A robot's lift can be wound by a hand wheel. Wheel and gear turn together on a fixed shoulder screw, and this part keeps them at the right distance from the bracket behind.

- The shoulder is 7.94 mm in diameter.
- Datum: the bracket's face. The gear's rear face is 26 mm in front of it and has an 8 mm centre hole.
- Four screw heads stand 3.5 mm out of the gear's rear face, toward the bracket. They are 5.7 mm across, on a 16 mm circle, and turn with the gear. Their screws are threaded into the wheel, which has an 8.1 mm bore.
- A user may lean on the wheel with about 50 N.
- By hand, with the power off, it turns slowly, and seldom. But its gear is always in mesh with the lift's drive, so the motors turn it too, at up to about 250 rpm.
- Gear and bracket are of aluminium 6061-T6.
- Quantity: one a year.

The screw heads set the outside. Their inner edges run at a radius of 8 − 2.85 = 5.15 mm, so a sleeve of 10 mm diameter clears them by 0.15 mm when both are centred. It must also be wider than the gear's 8 mm hole, or it would slip in.

The bore is 8.1 mm, an easy fit on the shoulder, which leaves a wall of 0.95 mm. The sleeve can sit 0.08 mm off centre, and so can the wheel that holds the screws. Together that is 0.16 mm, so the gap to the heads can close. A head that does touch only pushes the loose sleeve aside. After 0.3 mm chamfers, about 10 mm² touches the gear beyond the bore's edge, so 50 N gives 5 MPa. That is little for the metal, but aluminium galls on aluminium when it rubs dry, and the motors turn the wheel far faster than a hand does. Grease the sleeve's bore and both ends when it is fitted.

The length is 25.8 mm, for 0.1 mm of play at each end. A plain ring like this is turned from 6061-T6 bar, with the bore drilled, and parted off. The inner chamfer at the parted end is cut afterwards, with the ring turned round.

The part in FreeCAD (millimetres):

```python
"""Wheel sleeve. Its rear end is at z = 0, which lies 0.1 mm in front of the bracket's face; Z points to the gear."""

import FreeCAD as App
import Part
from FreeCAD import Vector

END_PLAY = 0.1
CHAMFER = 0.3
FRONT_X = 368
BAR_T = 16
FRONT_GEAR_X = 402


def ring(outside, bore, length, edge=CHAMFER):
    """Turned ring, chamfered at both ends, inside and outside."""
    part = Part.makeCylinder(outside / 2, length).cut(Part.makeCylinder(bore / 2, length))
    rims = [e for e in part.Edges if isinstance(e.Curve, Part.Circle)]
    return part.makeChamfer(edge, rims)


length = FRONT_GEAR_X - FRONT_X - BAR_T / 2

result = ring(10, 8.1, length - 2 * END_PLAY)
Part.show(result)
```
